Mechanics open the electrics box of a site machine from behind. This piece closes its back and both sides. Heights are from the floor, depths from the box's mounting face.

- Frame: side flanges 484 over their outsides. Each has M5 threaded inserts 45 deep, at heights 305 and 572, whose heads stand 0.6 proud.
- Lid above: underside at 595, reaching 245.6 from the middle and 196 deep, its rear corners rounded to 11. It must overhang this piece.
- A foam seal under the lid wants pressing sideways by 1.5 mm. Its free outer edge is 244.1 from the middle and 194.5 deep, with rear corners rounded to 9.5.
- Box bottom: top surface 270 high at 6 deep, rising rearward at 13 degrees, 3 thick. Its edges are 242 from the middle and 192 deep, with rear corners rounded to 10. Spray must not run in over its edge.
- It comes off rearward, with hand tools.
- Inside is a charger on 230 V mains. The box is earthed by a stud on its bottom, and this piece must be earthed with it.
- Quantity: 150 a year.

One sheet folded into a U closes three sides without a seam at the rear corners, where spray would find it. I use 2 mm S235, laser-cut and bent twice with an inside radius of 8, then powder coated.

The legs lie against the insert heads, 242.6 from the middle, and the back's inner face is 193 deep. Both press the foam by 1.5 mm. Outside, the cover is 489.2 wide and reaches 195 deep, so the lid overhangs it by 1 mm all round. Its legs start 4 mm behind the mounting face, which makes it 191 long. The top edge stops 0.5 below the lid, so the cover slides off without scraping it.

The lower edge of each side follows the slope, 6 mm below the bottom's top surface. It hangs about 3 mm below that sheet and sheds water past its edge. Across the back the edge is level. Four 5.5 mm holes take the M5 screws.

A cover coated all over has no sure path to earth, and a loose mains lead could make it live. Before coating, the inner face is therefore masked round the four holes, 10 mm across, so that bare steel lies on the insert heads. The frame is coated before its inserts are set, so I ask its designer to mask its four insert holes too, and 10 mm across round them on the outside, or the inserts themselves have no sure contact. Bare steel rusts, so these spots get a smear of petroleum jelly whenever the cover is fitted. Each cover is then measured to the box's earth stud: 0.1 ohm at most.

The model, in build123d:

```python
"""Box cover. X runs across from the middle, Y to the rear with the box's mounting face at 1040, Z up from the floor."""

import math
from build123d import *

PLATE = 10
SHEET = 3
CLEAR = {3: 3.4, 5: 5.5, 6: 6.6, 8: 9, 10: 11, 12: 13, 16: 17}
RIVET_HEAD = 0.6
BULKHEAD_Y = 1020
BULKHEAD_T = 20
BACK_Y = BULKHEAD_Y + BULKHEAD_T
BOX_END = 1235
BOX_BOTTOM = 270
BOX_TOP = 595
BOX_SLOPE = 13
BOX_HALF = 242
COVER_T, COVER_R = 2, 8
COVER_SCREWS = ((1085, 572), (1085, 305))
BATTERY = (169, 307, 215)
STRAP_T = 2
FORK_IN = 140
FORK_TOP = 240
CHAIN_X = 140
CHAIN_W = 100
CHAIN_SHEET = 4
_x, _y = BOX_HALF - SHEET / 2, BACK_Y + SHEET / 2
_x, _y = BOX_HALF + RIVET_HEAD + COVER_T / 2, BOX_END - COVER_T / 2
BOX_COVER_LINE = [(-_x, BACK_Y + 4), (-_x, _y), (_x, _y), (_x, BACK_Y + 4)]
_y, _z = BATTERY[1] / 2 + 0.4 + STRAP_T / 2, STRAP_T / 2
_x, _z = FORK_IN + PLATE / 2, FORK_TOP - PLATE / 2
_x = CHAIN_X + CHAIN_W / 2 + 4 + CHAIN_SHEET / 2


def heading(a, b):
    return math.degrees(math.atan2(b[1] - a[1], b[0] - a[0]))


def turned(origin, point, angle):
    c, s = math.cos(math.radians(angle)), math.sin(math.radians(angle))
    return origin[0] + point[0] * c - point[1] * s, origin[1] + point[0] * s + point[1] * c


SIDES = (1, -1)


def outline(*corners):
    """A polygon; a third number rounds that corner."""
    with BuildSketch() as sketch:
        area = sum(a[0] * b[1] - b[0] * a[1] for a, b in zip(corners, corners[1:] + corners[:1]))
        Polygon(*[c[:2] for c in corners[::1 if area > 0 else -1]], align=None)
        for x, y, *radius in corners:
            if radius and radius[0]:
                fillet(sketch.vertices().sort_by_distance((x, y, 0))[0], radius[0])
    return sketch.sketch


def folded(points, thick, radius):
    """The section of a sheet bent at right angles along its middle line `points`."""
    ways = [heading(a, b) for a, b in zip(points, points[1:])]
    faces = []
    for hand in SIDES:
        face = [turned(points[0], (0, hand * thick / 2), ways[0])]
        for point, before, after in zip(points[1:], ways, ways[1:]):
            left = math.copysign(1, math.sin(math.radians(after - before)))
            face.append((*turned(point, (-hand * left * thick / 2, hand * thick / 2), before), radius if hand == left else radius + thick))
        faces.append([*face, turned(points[-1], (0, hand * thick / 2), ways[-1])])
    return outline(*faces[0], *reversed(faces[1]))


def bores(diameter, points):
    """Circles to extrude through a plate."""
    with BuildSketch() as sketch:
        with Locations(*points):
            Circle(diameter / 2)
    return sketch.sketch


def box_floor_z(y):
    return BOX_BOTTOM + (y - BACK_Y - 2 * SHEET) * math.tan(math.radians(BOX_SLOPE))


front, top, bend = BOX_COVER_LINE[0][1], BOX_TOP - 0.5, BOX_END - COVER_T - COVER_R
with BuildPart() as cover:
    extrude(Plane.XY.offset(BOX_BOTTOM - 10) * folded(BOX_COVER_LINE, COVER_T, COVER_R), amount=top - BOX_BOTTOM + 10)
    extrude(Plane.YZ * outline((front, box_floor_z(front) - 6), (bend, box_floor_z(bend) - 6), (BOX_END + 5, box_floor_z(bend) - 6), (BOX_END + 5, top), (front, top)),
            amount=BOX_HALF + 5, both=True, mode=Mode.INTERSECT)
    # For the earth, the inner face is masked 10 across round each hole before coating
    extrude(Plane.YZ * bores(CLEAR[5], COVER_SCREWS), amount=BOX_HALF + 5, both=True, mode=Mode.SUBTRACT)

result = cover.part
```
